The foam tail of a show figure sits on a light cage of three hoops. We need the piece that ties the hoops together along each flank.

- Datum: the tail's yaw axis, on the middle plane; its zero level lies 70 mm below the centreline of the tail's beam. The hoops stand 70, 190 and 310 mm behind it.
- Hoops are 6 mm steel rod. Where this part meets them their sides are upright, with centrelines 108, 96 and 78 mm from the middle plane.
- It must lie inside the hoops, at 20 mm above the datum level, because foam covers their outside.
- It is fixed permanently to all three, and keeps them in place while foam is pressed on.
- Load: a hand's push of 100 N midway between two hoops.
- Dry, under the skin.
- Two per figure, alike for left and right; 60 a year.

The hoops narrow by 12 mm and then by 18 mm, so a straight rod would miss the middle one. A single bend of about 3° at that hoop lets the rod touch all three, which is what a weld needs. Its centreline runs about 6 mm inside theirs.

The rod is 6 mm mild steel, like the hoops, so both heat evenly when welded. With 100 N in the middle of a 120 mm bay, even taken as freely supported, the stress is 3,000 / 21.2 = 141 MPa, below the 235 MPa yield.

It runs 12 mm past the first and last hoops to give room for the welds, which makes it about 266 mm long. As it is bent in one plane, turning it over gives the other side. It is painted with the cage.

The part in OpenSCAD (millimetres):

```openscad
// Tail stringer, as it lies on the left flank: x runs forward from the yaw axis, y to the left from the middle plane.
// z = 0 is the rod's own level, 20 mm above the datum level.

$fn = 96;
eps = 0.01;

TAIL_ROOM = [[-70, 110], [-190, 98], [-310, 80]];  // station and half width of the room
d = 6;
bend_radius = 1.5 * d;
overhang = 12;  // beyond the first and the last hoop

function heading(a, b) = atan2(b[1] - a[1], b[0] - a[0]);

// A rod along the inside of the hoops at one level.
function line(slopes) = [
    for (i = [0 : len(TAIL_ROOM) - 1])
        let (half = TAIL_ROOM[i][1] + 1 - d / 2, apart = d * sqrt(1 + pow(slopes[i], 2)))
            [TAIL_ROOM[i][0], half - apart]
];

rough = line([0, 0, 0]);
corners = line([
    for (i = [0 : 2])
        let (a = rough[max(i - 1, 0)], b = rough[min(i + 1, 2)])
            (b[1] - a[1]) / (b[0] - a[0])
]);

// The bend: its angle, and how far it reaches from the corner
inward = heading(corners[0], corners[1]);
angle = heading(corners[1], corners[2]) - inward;
reach = bend_radius * tan(angle / 2);

module rod(from, to) {
    translate([from, 0, 0])
        rotate([0, 90, 0])
            cylinder(h = to - from, d = d);
}

translate(corners[1]) {
    rotate(inward) {
        rod(-norm(corners[1] - corners[0]) - overhang, -reach + eps);

        translate([-reach, bend_radius, 0])
            rotate(-90)
                rotate_extrude(angle = angle)
                    translate([bend_radius, 0])
                        circle(d = d);
    }

    rotate(inward + angle)
        rod(reach - eps, norm(corners[2] - corners[1]) + overhang);
}
```
